- When a loaded 15 kV contact opens, the arc is drawn along this part, in the narrow gap between it and a tube in the bushing. It must help put the arc out, and guide the probe in on closing.
- Zero point: the end face of a 12.7 mm copper rod, which it continues.
- Bushing: needs a 12.7 mm diameter and a total length of 62 mm.
- Core: a 6.35 mm glass-fibre rod standing 59 mm out of the copper, with a 2 mm cross hole at 51.5 mm. It carries the bending from side knocks.
- The joint with the copper slides through sprung contact fingers and must not catch.
- It must stay on the core for the product's life.
- 40,000 a year, each used outdoors.

Acetal suits the arc: it gives off gas that cools it, and leaves little carbon behind. It is injection moulded straight over the core, so no separate fastening is needed. The melt fills the core's cross hole and locks the two together.

The core fills the middle, leaving an even wall of about 3.2 mm up to the taper, which cools without deep sinks. At the far end 3 mm of acetal covers the glass fibre.

The outside stays at 12.7 mm to keep the gap in the bushing's tube narrow. Over the last 7 mm it tapers toward 8 mm, with rounded corners, and so finds the bushing's bore when the stick is a little off line.

At the joint a 0.2 mm chamfer keeps a slight mismatch with the copper from catching the contact fingers.

The model, in build123d:

```python
"""Arc follower."""

from functools import cache
from build123d import *

PROBE_D = 12.7
SEAM_BREAK = 0.2
CORE_D = 6.35
CORE_IN_ROD = 15
PIN_D = 2
PIN_FROM_END = 7.5
FOLLOWER_L, NOSE_L, NOSE_D = 62, 7, 8
CORE_IN_FOLLOWER = FOLLOWER_L - 3
CORE_HOLES_X = PIN_FROM_END, CORE_IN_ROD - PIN_FROM_END - CORE_IN_FOLLOWER  # alike at both ends: one for the pin, one keys the follower


def section(*corners, plane=Plane.XZ):
    """A closed outline; a corner's third number is its radius."""
    with BuildSketch(plane) as outline:
        Polygon(*[corner[:2] for corner in corners], align=None)
        for u, v, radius in (corner for corner in corners if len(corner) == 3):
            fillet(outline.vertices().sort_by_distance((u, v, 0))[0], radius)
    return outline.sketch.face()


@cache
def make_follower_core():
    with BuildPart() as core:
        with BuildSketch(Plane.YZ.offset(-CORE_IN_FOLLOWER)):
            Circle(CORE_D / 2)
        extrude(amount=CORE_IN_FOLLOWER + CORE_IN_ROD)
        with Locations([(x, 0) for x in CORE_HOLES_X]):
            Hole(PIN_D / 2)
    return core.part


r = PROBE_D / 2

with BuildPart() as follower:
    revolve(section((0, 0), (0, r - SEAM_BREAK), (-SEAM_BREAK, r), (NOSE_L - FOLLOWER_L, r, 5),
                    (-FOLLOWER_L, NOSE_D / 2, 2), (-FOLLOWER_L, 0)), Axis.X)
    add(make_follower_core(), mode=Mode.SUBTRACT)

result = follower.part
```
